This panel is the cabin wall in front of an air shower's main filter, and the front of a plenum at about 375 Pa. From its middle, v runs along the wall and z up. Door frames limit it at v = ±680, and the joint lines to its neighbours are at z = −503.5 and +503.5. The frame behind seats it 12 mm back from the visible face, on a hollow gasket. M4 threads in that frame lie at z = −489, v = 0, ±200, ±400 and ±600, and at v = ±666, z = −253.5, 1.5 and 256.5. The upper edge is drawn in from behind and must show no screw: six hooks, spot welded to the panel's back at v = ±175, ±295 and ±560 with their undersides at z = 433.5, drop into eyes in the frame. Nine round nozzles, 143 mm across where they pass the face, sit at v = 0 and ±470, z = −339.5, −29.5 and 280.5, and an M18 sensor at v = 140, z = −183.5. It is wiped with isopropanol. Yearly need: 250.

The air pushes the panel off its seat with 375 Pa × 1.36 m², about 510 N. That load and the daily wiping lead to a tray of 1 mm 304, laser cut through its film, folded and passivated; at 250 a year a press tool wouldn't pay. The flat sheet alone would bulge under that load, so two top-hat ribs of 1 mm 304, 20 high and 900 long, are bonded upright behind it at v = ±235, between the nozzle columns, and carry the load toward the upper and lower edges. They and the hooks are parts of their own and aren't in the program.

The tray measures 1,356 × 1,002, which leaves 2 mm at the door frames and 2.5 to each joint line. Its edges are 12 deep, so they land on the frame and set how far the gasket is squeezed.

Each of the 13 screw holes is 7.1 wide and takes a pressed-in spacer as deep as the tray, so a tight screw can't pull a dent into the face. The nozzle holes are 144, which centres each nozzle within half a millimetre, and the sensor's is 18.3.

The part in build123d (millimetres):

```python
"""Filter panel. The nozzle panel before the HEPA filter; it also carries the infrared sensor.

It lies face down about its middle: x is the brief's v, y is its z, and z runs into the wall. Heights among the sizes below count from the ground."""

from build123d import *

DEPTH = 1500
HALF = DEPTH / 2
PLINTH = 50
CEILING = 1980
T = 1.0
PLAY = 0.2  # between sheet edges that meet; sealed with silicone
FLOOR_T = 2
FLOOR = PLINTH + FLOOR_T
FRAME_D = 70
REBATE = 12
WALL_V = HALF - FRAME_D
HIGH_JOINT, JOINT = 1647, 5
LOW_JOINT, BAY_JOINT = 640, 280
PANEL_V, EDGE = WALL_V - 2, 12
LOWER_PANEL = (-PANEL_V, PANEL_V, FLOOR + 2, LOW_JOINT - JOINT / 2)
NOZZLE_PANEL = (-PANEL_V, PANEL_V, LOW_JOINT + JOINT / 2, HIGH_JOINT - JOINT / 2)
UPPER_PANEL = (-PANEL_V, BAY_JOINT - JOINT / 2, HIGH_JOINT + JOINT / 2, CEILING - 3)
BAY_PANEL = (BAY_JOINT + JOINT / 2, PANEL_V, *UPPER_PANEL[2:])
SCREW_V, BAY_SCREW_V = (-600, -200, 200, 600), (360, 600)
PLENUM_SCREW_V = tuple(range(SCREW_V[0], SCREW_V[-1] + 1, 200))  # closer, where the blast pushes a panel off its gasket
UPPER_SCREW_V = SCREW_V[:3]
POST_SCREW_Z = (890, 1145, 1400)
LOW_SCREWS = [(v, LOWER_PANEL[3] - EDGE) for v in SCREW_V] + [(v, NOZZLE_PANEL[2] + EDGE) for v in PLENUM_SCREW_V]
BAY_SCREWS = [(v, BAY_PANEL[2] + EDGE) for v in BAY_SCREW_V]  # of another panel, higher up
HEAD_SCREWS = [(v, UPPER_PANEL[3] - EDGE) for v in UPPER_SCREW_V + BAY_SCREW_V]
NEAR_SCREWS = [(PANEL_V - EDGE, z) for z in POST_SCREW_Z]
FAR_SCREWS = [(-v, z) for v, z in NEAR_SCREWS]
WALL_SCREWS = LOW_SCREWS + HEAD_SCREWS + NEAR_SCREWS + FAR_SCREWS
PANEL_SCREWS = [(k, spot) for k, spots in enumerate((WALL_SCREWS + BAY_SCREWS, WALL_SCREWS)) for spot in spots]  # case and place
NOZZLE_TOP, ROW_PITCH, COLUMN_PITCH = 1424, 310, 470
NOZZLES = [(c * COLUMN_PITCH, NOZZLE_TOP - r * ROW_PITCH) for r in range(3) for c in (-1, 0, 1)]  # row by row from the top
NOZZLE_HOLE = 144
SENSOR_AT = (140, 960)
SENSOR_D = 18
STANDOFF_HOLE = {3: 4.2, 4: 7.1}
Z = Vector(0, 0, 1)
ON = (Align.CENTER, Align.CENTER, Align.MIN)


def aim(point, way):
    """A place at the point, with its z along the way."""
    return Plane(origin=point, z_dir=way).location


def middle(panel):
    return (panel[0] + panel[1]) / 2, (panel[2] + panel[3]) / 2


def screws_of(case, panel):
    return [(v, z) for k, (v, z) in PANEL_SCREWS if k == case and panel[0] < v < panel[1] and panel[2] < z < panel[3]]


def from_middle(panel, points):
    return [(v - middle(panel)[0], z - middle(panel)[1]) for v, z in points]


def outline(points, corners=()):
    """A closed sketch through the points; corners are (point, radius)."""
    with BuildSketch() as sketch:
        with BuildLine():
            Polyline(*points, close=True)
        make_face()
        for corner, radius in corners:
            fillet(sketch.vertices().sort_by_distance(Vector(corner))[0], radius)
    return sketch.sketch


def folded(points, t, radii=None):
    """Section of a folded sheet: one face runs through the points, the metal lies to its left. Inside radii are t unless given."""
    near = [Vector(p) for p in points]
    sides = [Z.cross(b - a).normalized() for a, b in zip(near, near[1:])]
    pairs = list(zip([sides[0], *sides], [*sides, sides[-1]]))
    far = [p + (a + b) * (t / (1 + a.dot(b))) for p, (a, b) in zip(near, pairs)]
    corners = []
    for k, r in enumerate(radii or [t] * (len(near) - 2), 1):
        outer, inner = (near[k], far[k]) if pairs[k][0].cross(pairs[k][1]).Z > 0 else (far[k], near[k])
        corners += [(outer, r + t), (inner, r)]
    return outline(near + far[::-1], corners)


def holes(d, points, way=Z, reach=5):
    """Holes along the way, reaching so far to each side of their points."""
    with Locations(*[aim(p, way) for p in points]):
        Cylinder(d / 2, 2 * reach, mode=Mode.SUBTRACT)


def flange(a, b, height, t=T, ears=0):
    """A flange folded up from a plate on z = 0. Its outer face runs from a to b, with the plate on the left; ears close the corners."""
    a, b = Vector(a), Vector(b)
    along = (b - a).normalized()
    side = Plane(b, x_dir=along.cross(Z), z_dir=-along)
    extrude(side * folded([(-3 * t, 0), (0, 0), (0, height)], t), (b - a).length, dir=-along)
    if ears:
        extrude(side.offset(-ears) * outline([(-t, 2 * t), (0, 2 * t), (0, height), (-t, height)]), (b - a).length + 2 * ears, dir=-along)


def tray(length, width, height, t=T):
    """A plate about the origin with four flanges folded up."""
    x, y, bend = length / 2, width / 2, 2 * t
    Box(length - 2 * bend, width - 2 * bend, t, align=ON)
    for s in (1, -1):
        flange((s * (bend - x), -s * y), (s * (x - bend), -s * y), height, t, t - PLAY)
        flange((s * x, s * (bend - y)), (s * x, s * (y - bend)), height, t, t - PLAY)


def wall_panel(panel, case=0):
    """A stainless tray, face down. Its edges, and a spacer at each screw, stop on the rails and set the squeeze of its gasket."""
    tray(panel[1] - panel[0], panel[3] - panel[2], REBATE)
    holes(STANDOFF_HOLE[4], from_middle(panel, screws_of(case, panel)))


def make_nozzle_panel():
    with BuildPart() as p:
        wall_panel(NOZZLE_PANEL)
        holes(NOZZLE_HOLE, from_middle(NOZZLE_PANEL, NOZZLES))
    return p.part


with BuildPart() as p:
    add(make_nozzle_panel())
    holes(SENSOR_D + 0.3, from_middle(NOZZLE_PANEL, [SENSOR_AT]))

result = p.part
```
